This contact joins the plus pole of one AAA cell to the minus pole of its neighbour, at the end wall of a toy's battery box. Two go into each toy, so 200,000 a year.

Take the point on the wall midway between the two cells' axes as datum; the axes lie 5.5 mm to either side. The box guides the contact between posts 21 mm apart, behind lips that leave 0.35 mm from the wall. It slides in from below, up to a stop 4.8 mm above the axes. In the middle, a slot 3.8 mm wide leads up through the roof, whose top is 7 mm above the axes; the end wall under it is 1.4 mm thick.

On the minus side a coil spring 4 mm across is soldered on. The cells press with up to 5 N, and 1.5 A flows at most. A cell that is pulled out must not drag the contact along. Children's rooms can be damp.

Two hundred thousand flat pieces a year call for a stamping tool. The current runs 11 mm through a section of 8 × 0.3 mm. In steel that is about 0.6 milliohm, or 1 mV at 1.5 A, so brass would gain nothing for its price. DC01 strip bends without cracking; nickel plating keeps it from rusting and takes solder.

The plate is 20.8 mm wide, which leaves 0.1 mm to each post, and 0.3 mm thick, which slides behind the lips. It reaches from the stop at 4.8 mm down to 3.2 mm below the axes, so the 4 mm spring has its whole foot on metal.

A tab 3.4 mm wide goes up through the roof. After fitting it is bent over the wall at a right angle, with an inside radius of one thickness, and reaches 1.4 mm behind the plate. It then hangs on the roof, and no cell can pull the contact down.

The part in FreeCAD (millimetres):

```python
"""Bridge contact."""

import math
import FreeCAD as App
import Part
from FreeCAD import Vector

THIN_WALL = 1.4
CORNER = 0.7
CELL_PITCH = 11
CELL_Z = 52.2
BAY_TOP = 57.8
STRIP, CONTACT_WIDE, TAB_WIDE, TAB_LONG = 0.3, 9.8, 3.4, {"tag": 3, "bridge": 1.4}  # a tab goes through the roof, and is bent over by so much
CONTACT_LOW = 3.2


def post(at, d, z0, z1, draft=0.0):
    """A round boss or hole, d across at z0, that widens by the draft on its way to z1."""
    base, way = Vector(*at, z0), Vector(0, 0, z1 - z0)
    long = abs(z1 - z0)
    return Part.makeCone(d / 2, d / 2 + long * math.tan(math.radians(draft)), long, base, way) if draft else Part.makeCylinder(d / 2, long, base, way)


def block(xs, ys, z0, z1, draft=0.0):
    """A rib or slot over xs and ys at z0, that widens by the draft on its way to z1."""
    (x0, x1), (y0, y1), grow = sorted(xs), sorted(ys), abs(z1 - z0) * math.tan(math.radians(draft))
    if not draft:
        return Part.makeBox(x1 - x0, y1 - y0, abs(z1 - z0), Vector(x0, y0, min(z0, z1)))
    return Part.makeLoft([Part.makePolygon([Vector(x0 - g, y0 - g, z), Vector(x1 + g, y0 - g, z), Vector(x1 + g, y1 + g, z), Vector(x0 - g, y1 + g, z), Vector(x0 - g, y0 - g, z)]) for g, z in ((0, z0), (grow, z1))], True, True)


BAY_ROOF, CONTACT_STOP = BAY_TOP + THIN_WALL, CORNER + 0.1
CONTACT_TOP, TAB_BEND, TAG_HOLE = BAY_TOP - CONTACT_STOP - CELL_Z, BAY_ROOF - CELL_Z - STRIP, 1.2  # the tab bends from here on, at a radius of one thickness
CONTACT_HALF = {"tag": CONTACT_WIDE / 2, "bridge": (CELL_PITCH + CONTACT_WIDE) / 2}


def contact_outline(which, end):
    """A contact in the flat, with X down the bay's wall, up to that end of its tab."""
    edge = (CONTACT_LOW, CONTACT_HALF[which]), (-CONTACT_TOP, CONTACT_HALF[which]), (-CONTACT_TOP, TAB_WIDE / 2), (end, TAB_WIDE / 2)
    return [*edge, *((x, -y) for x, y in edge[::-1])]


which = "bridge"

points = [Vector(x, y, 0) for x, y in contact_outline(which, -TAB_BEND)]
strip = Part.Face(Part.makePolygon(points + points[:1])).extrude(Vector(0, 0, STRIP))
tab_end = min(strip.Faces, key=lambda f: f.CenterOfMass.x)
bend = tab_end.revolve(Vector(-TAB_BEND, 0, -STRIP), Vector(0, -1, 0), 90)
tab = block((-TAB_BEND - 2 * STRIP, -TAB_BEND - STRIP), (-TAB_WIDE / 2, TAB_WIDE / 2), -STRIP, -TAB_LONG[which])
strip = strip.fuse([bend, tab]).removeSplitter()
if which == "tag":
    place = App.Placement(Vector(-TAB_BEND, 0, TAG_HOLE - TAB_LONG[which]), App.Rotation(Vector(0, 1, 0), 90))
    strip = strip.cut(post((0, 0), TAG_HOLE, 0, -1).transformed(place.toMatrix()))

result = strip
Part.show(result)
```
